The outer door of an upright freezer hangs on two hinges, 1,170 mm apart, whose leaves lie on the outside of the cabinet's 1 mm steel side wall; each leaf needs something behind that wall for its screws to hold in, 4,000 a year in all. Measured back from the hinge axis, the leaf ends at 52 mm and its three M6 screws stand in a vertical row at 38 mm, 75 mm apart; inside the wall there is room from 12 mm, where the cabinet's front edge turns in, to 108 mm, where a vacuum panel begins. The door weighs about 35 kg with its centre 518 mm from the axis, so one hinge may carry 350 N downward and 150 N straight out from the wall, and foam later buries the place for good.

Each hinge needs three lasting M6 threads behind a sheet too thin to hold them. I saw a 200 mm length of 25 x 6 mm mild steel S235 bar, drill and tap it, and zinc-plate it. The bar's section needs no further work, so nothing else is machined.

An outward pull pries the leaf about its rear edge: 150 x 52 / 14 = 560 N, or about 190 N on each screw. At a pitch of 1 mm, the 6 mm thickness gives each screw six turns, where the wall alone would give one.

Over its 25 x 200 mm the plate presses on the sheet with an average of 560 / 5,000 = 0.11 MPa.

The holes lie on the centreline, 75 mm apart, which leaves 25 mm from the outer ones to the ends. The threads go right through, so a screw that is longer than the joint can pass into the foam behind. They are also open to the foam as it rises, which would set in them and leak out through the wall. So before foaming a greased M6 screw, at least as long as the hinge's own, goes into each thread from outside, and it comes out again when the hinge is fitted.

The part in CadQuery (millimetres):

```python
"""Hinge anchor. The origin is the middle of the face that lies on the wall, 38 mm behind the hinge axis; y runs along the row of screws, and z into the cabinet."""

import cadquery as cq

HINGE_L = 200
HINGE_HOLES = [(38, -75), (38, 0), (38, 75)]
ANCHOR_W, ANCHOR_T = 25, 6  # screw plates buried in the foam

result = (
    cq.Workplane("XY")
    .rect(ANCHOR_W, HINGE_L)
    .extrude(ANCHOR_T)
    .faces(">Z")
    .workplane(origin=(0, 0, ANCHOR_T))
    .pushPoints([(0, z) for _, z in HINGE_HOLES])
    .hole(6)
)
```
